- Sliding safety cover before six live contacts at 400 V, 95 mm apart. It drops 26 mm to close when the breaker is isolated.
- Datum, shutter open: x from the middle, z up from the cradle's underside.
- Fixed mask behind it: windows 64 x 24 at x 0 and ±95, z 107 and 219. Stubs of 60 x 20 pass through.
- Four fixed guides at x ±47.5, z 112 and 222: 6 mm shoulders, 2.5 long under their heads. Fixed 4 mm spring pins also stand through its plane at x ±47.5, z 122.
- Two springs pull it down, about 15 N together, on 4 mm pins at x ±47.5, z 195.
- Two 3 mm thick levers at x ±154 lift it; their upper edges are at z 306.5.
- The breaker's tails pass through its plane at x ±142 to ±145, z 276 to 293.
- Screw heads, 8 mm, stand at x ±47.5, z 44 and 298.
- 3,000 a year.

A sheet that slides across three phases has to insulate, and the guides leave 2.5 mm for it. So it is cut from 2 mm epoxy-glass sheet, G10, in one flat piece.

Its six windows are 66 x 27. Open, they clear the mask's windows by at least 1 mm all round. Closed, their upper edges come down level with the mask's lower edges, and solid sheet covers the contacts.

Four slots, 6.2 wide, run on the guides, and the upper two end the drop at 26. The lower two are 10 mm longer, because the fixed spring pins stand in them as well.

The levers work outside the contact area, so an arm at each side rises to z 315 and ends in an ear. A 4 mm slot, open below, sits over the lever and keeps it in line. Between ear and sheet a gap of 9 mm lets the breaker's tail through. The top edge between the arms stays at z 266, below the screw heads.

CAD program (FreeCAD, mm):

```python
"""Shutter."""

import math
import FreeCAD as App
import Part
from FreeCAD import Vector

SIDES = (1, -1)  # right, left
POLE_PITCH = 95
POLES = (-POLE_PITCH, 0, POLE_PITCH)
WALL_X = POLE_PITCH / 2  # between two poles
MID_Z = 163
ROW_PITCH = 112
UPPER_Z, LOWER_Z = MID_Z + ROW_PITCH / 2, MID_Z - ROW_PITCH / 2
WAYS = [(x, z) for x in POLES for z in (UPPER_Z, LOWER_Z)]
SHUTTER_Y, SHUTTER_DROP = (289.7, 291.7), 26
SHUTTER_GUIDES = [(s * WALL_X, z) for s in SIDES for z in (112, 222)]
SHUTTER_PIN_Z = 195
MASK_PIN_Z = 122
SHUTTER_PIVOT = (258, 308)
SHUTTER_LEVER_X = 154
SHUTTER_ARM_ANGLE = -10
THICKNESS = 2


def mirrored(points):
    """A half outline and its mirror image about the second axis."""
    return [*points, *((-p[0], *p[1:]) for p in reversed(points))]


def outline(*points, r=0):
    """A polygonal plate; r rounds all its corners."""
    corners = [Vector(x, 0, z) for x, z in points]
    plate = Part.Face(Part.makePolygon(corners + corners[:1])).extrude(Vector(0, THICKNESS, 0))
    if r:
        plate = plate.makeFillet(r, [e for e in plate.Edges if e.BoundBox.YLength > THICKNESS / 2])
    return plate


def rect(u0, u1, v0, v1, r=0):
    return outline((u0, v0), (u1, v0), (u1, v1), (u0, v1), r=r)


def link(x, z0, z1, radius):
    """Two circles and their tangents: an upright slot."""
    a, b = Vector(x - radius, 0, z0), Vector(x + radius, 0, z0)
    c, d = Vector(x + radius, 0, z1), Vector(x - radius, 0, z1)
    wire = Part.Wire([
        Part.Arc(a, Vector(x, 0, z0 - radius), b).toShape(),
        Part.LineSegment(b, c).toShape(),
        Part.Arc(c, Vector(x, 0, z1 + radius), d).toShape(),
        Part.LineSegment(d, a).toShape(),
    ])
    return Part.Face(wire).extrude(Vector(0, THICKNESS, 0))


slope = math.radians(SHUTTER_ARM_ANGLE)
eye = SHUTTER_PIVOT[1] + (SHUTTER_Y[0] - SHUTTER_PIVOT[0]) * math.tan(slope) + 4 / math.cos(slope)

shutter = outline(*mirrored([(139, 86), (139, 301), (148, 301), (148, 288), (159.5, 288), (159.5, 315), (122, 315), (122, 266)]), r=2)

cuts = [rect(x - 33, x + 33, z - 13, z + 14, 2) for x, z in WAYS]
cuts += [link(x, z - 0.5, max(z, MASK_PIN_Z) + SHUTTER_DROP - 0.1, 3.1) for x, z in SHUTTER_GUIDES]
for s in SIDES:
    cuts.append(rect(s * SHUTTER_LEVER_X - 2, s * SHUTTER_LEVER_X + 2, eye - 24, eye))
    cuts.append(Part.makeCylinder(2, THICKNESS, Vector(s * WALL_X, 0, SHUTTER_PIN_Z), Vector(0, 1, 0)))

result = shutter.cut(cuts)
Part.show(result)
```
